Design the shaft that passes an actuator's torque to a valve stem. It turns 90° at about 1 rpm, with up to 73 N m from the motor, or 91 N m from the handwheel, whose clutch then slips. Heights are in mm above the actuator's mounting face.

- Valve stem: 14 mm square, reaching up to 15. Some valves have the square turned by 45°, and those must fit too.
- Lower bush: 25 bore, 28 outside, from 5 to 15. Its upper end carries the shaft. A 24.5 x 2 O-ring sits below it at 3.5 and is fitted first; the shaft then enters from above.
- Gear sector: 14 mm square hole with 1.3 mm corner radii, from 34.6 to 46.3, fitted from above.
- Upper bush: 12 bore, from 47 to 54.
- Camshaft: 5 mm end, pressed in from the top down to 45.

Room round the axis: 15.2 mm radius from 15 to 20, 12.3 from 20 to 25, and 9.1 from 25.6 to 33.6, where a gear wheel passes. The air may condense. 5,000 a year.

A gear wheel passes 9.1 mm from the axis, and that sets the shaft's waist. At 17.4 mm across it clears the wheel by about 0.4 mm.

The sector sits on a 13.94 mm square milled from the waist, and the round left below it makes the shoulder. This is the weakest section. Taking only the circle inside the square, 91 N m gives 171 MPa, which 42CrMo4 carries easily. Nickel plating protects it from condensation.

The lower end is 24.96 mm across, to run in the bush. Its socket is a star made of two 14 mm squares at 45°, so it takes a stem either way round. About 2.6 mm of wall remains outside the star's points. A round bore runs 1.5 mm deeper and gives the broach's chips somewhere to go, but it holds only 0.23 cm³ there and the broach cuts out 1.2 cm³. The socket must therefore be broached in several steps, with the chips cleared out after each.

A 29.4 mm collar rests on the lower bush. The bottom edge is tapered, so that it opens the O-ring without cutting it. The top is turned down to 11.96 mm for the upper bush and bored 5 mm for the camshaft.

The part in FreeCAD (millimetres):

```python
"""Output shaft."""

import FreeCAD as App
import Part
from FreeCAD import Vector

SQUARE = 14
STEM_OUT = 15
STEM_SQUARE = SQUARE - 0.06
SOCKET_DEEP = STEM_OUT + 1.5
PLAY = 0.04
SECTOR_Z = (34.6, 46.3)
OUTPUT_D, COLLAR_D, WAIST_D, JOURNAL_D, OUTPUT_SEAT, COLLAR_TOP, OUTPUT_TOP = 25, 29.4, 17.4, 12, 15, 19.3, 54.5  # in ISO 3547 bushes
CAMSHAFT_Z = (45, 121)
SPIGOT_D = 5


def prism(across, z0, z1):
    """A square bar about z, from z0 to z1."""
    return Part.makeBox(across, across, z1 - z0, Vector(-across / 2, -across / 2, z0))


def turned(points):
    """A solid of revolution about z from its (r, z) outline."""
    outline = [Vector(r, 0, z) for r, z in points]
    face = Part.Face(Part.makePolygon(outline + outline[:1]))
    return face.revolve(Vector(0, 0, 0), Vector(0, 0, 1), 360)


def flats(across, z0, z1):
    """What a cutter takes off a shaft to leave a square."""
    return prism(40, z0, z1).cut(prism(across, z0, z1))


def output_profile():
    low, top = (OUTPUT_D - PLAY) / 2, (JOURNAL_D - PLAY) / 2
    return [(0, 0.5), (low - 0.6, 0.5), (low, 2), (low, OUTPUT_SEAT), (COLLAR_D / 2, OUTPUT_SEAT), (COLLAR_D / 2, COLLAR_TOP),
            (WAIST_D / 2 + 2, COLLAR_TOP), (WAIST_D / 2, COLLAR_TOP + 2),
            (WAIST_D / 2, SECTOR_Z[1]), (top, SECTOR_Z[1]), (top, OUTPUT_TOP - 0.5), (top - 0.5, OUTPUT_TOP), (0, OUTPUT_TOP)]


shaft = turned(output_profile())
shaft = shaft.cut(flats(STEM_SQUARE, *SECTOR_Z))
for turn in (0, 45):  # ISO 5211 star socket
    shaft = shaft.cut(prism(SQUARE, 0, SOCKET_DEEP).rotated(Vector(0, 0, 0), Vector(0, 0, 1), turn))
shaft = shaft.cut(Part.makeCylinder(SQUARE / 2, SOCKET_DEEP + 1.5))
spigot_z = CAMSHAFT_Z[0] - 0.5
shaft = shaft.cut(Part.makeCylinder(SPIGOT_D / 2, OUTPUT_TOP - spigot_z, Vector(0, 0, spigot_z)))

result = shaft.removeSplitter()
Part.show(result)
```
